When a driver lets go of the key at START, a wound wire spring turns it back to ON, and this part links that spring to the switch's rotor. It turns loosely on the rotor's hub, 11.2 to 11.5 mm across, in a 1.2 mm gap between the spring's coils and the rotor's web. Seen along the hub's axis from the spring's side, the spring's end leg is 1.2 mm wire standing upright 7.05 mm left of the axis, its centre 1.8 mm from the web, and it pushes left; a stop in the switch case stands 8.65 mm left of the axis, from 9 mm above it upward. Below the axis, a finger on the rotor between 8.7 and 12.1 mm out, whose flank stands 2 mm right of the axis at ON, must catch the part and turn it 30° clockwise against about 0.2 N m, inside a 25 mm bore. Above the axis the bore's wall is cut away from the stop to 7.65 mm right of the axis, which leaves room out to the housing's bore of 28.8 mm; 50,000 a year.

In a 1.2 mm gap this is a sheet part: 1 mm DC01 steel, pierced, blanked and bent, then zinc-plated.

The ring is 16.4 mm across with a 12 mm hole, which leaves it free on the hub.

One lip is bent up on the left, 4 mm high overall, so it covers the spring's leg. Its inner face is 7.65 mm from the axis, where the leg touches it, and its outer face is at 8.65 mm, against the stop. The wound spring therefore presses the lip on the case and keeps its preload without loading the key. The lip reaches 11 mm above the axis, which gives it about 2 mm of bearing on the stop. Its corner there is 14 mm from the axis, so it swings in the opening of the case's wall, 0.4 mm clear of the housing.

Below the axis a tab 4 mm wide reaches 11.8 mm out, across the finger's path but short of the bore. At about 10 mm radius the finger pushes it with 20 N, which 1 mm steel carries easily.

The model, in CadQuery:

```python
"""Return ring, centred on the hub's axis. Seen from the spring's side, x points right and y up.
The face toward the rotor's web lies on z = 0; the lip stands up along z, toward the spring."""

import math

import cadquery as cq

PLAY = 0.2
HUB_R = 5.6
COIL_R = 7.05
COIL_WIRE = 1.2
RETURN_R, RETURN_T, RETURN_TAB, RETURN_LIP, RETURN_LIP_SPAN = 8.2, 1, (4, 11.8), 4, (5.5, 11)
LEG_X = COIL_R + COIL_WIRE / 2

bend_x, bend_z = -LEG_X + RETURN_T / 2, 1.5 * RETURN_T
diagonal = math.sqrt(0.5)

shoulder = (
    cq.Workplane("XY")
    .polyline([(bend_x, RETURN_LIP_SPAN[0]), (3, RETURN_LIP_SPAN[0]), (-3, RETURN_LIP_SPAN[1]), (bend_x, RETURN_LIP_SPAN[1])])
    .close()
    .extrude(RETURN_T)
)

tab = (
    cq.Workplane("XY")
    .center(0, -RETURN_TAB[1] / 2)
    .rect(*RETURN_TAB)
    .extrude(RETURN_T)
    .edges("|Z")
    .fillet(0.5)
)

bore = cq.Workplane("XY").circle(HUB_R + 2 * PLAY).extrude(RETURN_T)

# The lip curls up from the shoulder's edge
lip = (
    cq.Workplane("XZ", origin=(0, RETURN_LIP_SPAN[0], 0))
    .moveTo(bend_x, 0)
    .threePointArc(
        (bend_x - 1.5 * RETURN_T * diagonal, bend_z - 1.5 * RETURN_T * diagonal),
        (-LEG_X - RETURN_T, bend_z),
    )
    .lineTo(-LEG_X - RETURN_T, RETURN_LIP)
    .lineTo(-LEG_X, RETURN_LIP)
    .lineTo(-LEG_X, bend_z)
    .threePointArc(
        (bend_x - RETURN_T / 2 * diagonal, bend_z - RETURN_T / 2 * diagonal),
        (bend_x, RETURN_T),
    )
    .close()
    .extrude(RETURN_LIP_SPAN[0] - RETURN_LIP_SPAN[1])
)

ring = (
    cq.Workplane("XY")
    .circle(RETURN_R)
    .extrude(RETURN_T)
    .union(shoulder)
    .union(tab)
    .cut(bore)
    .union(lip)
)

result = ring
```
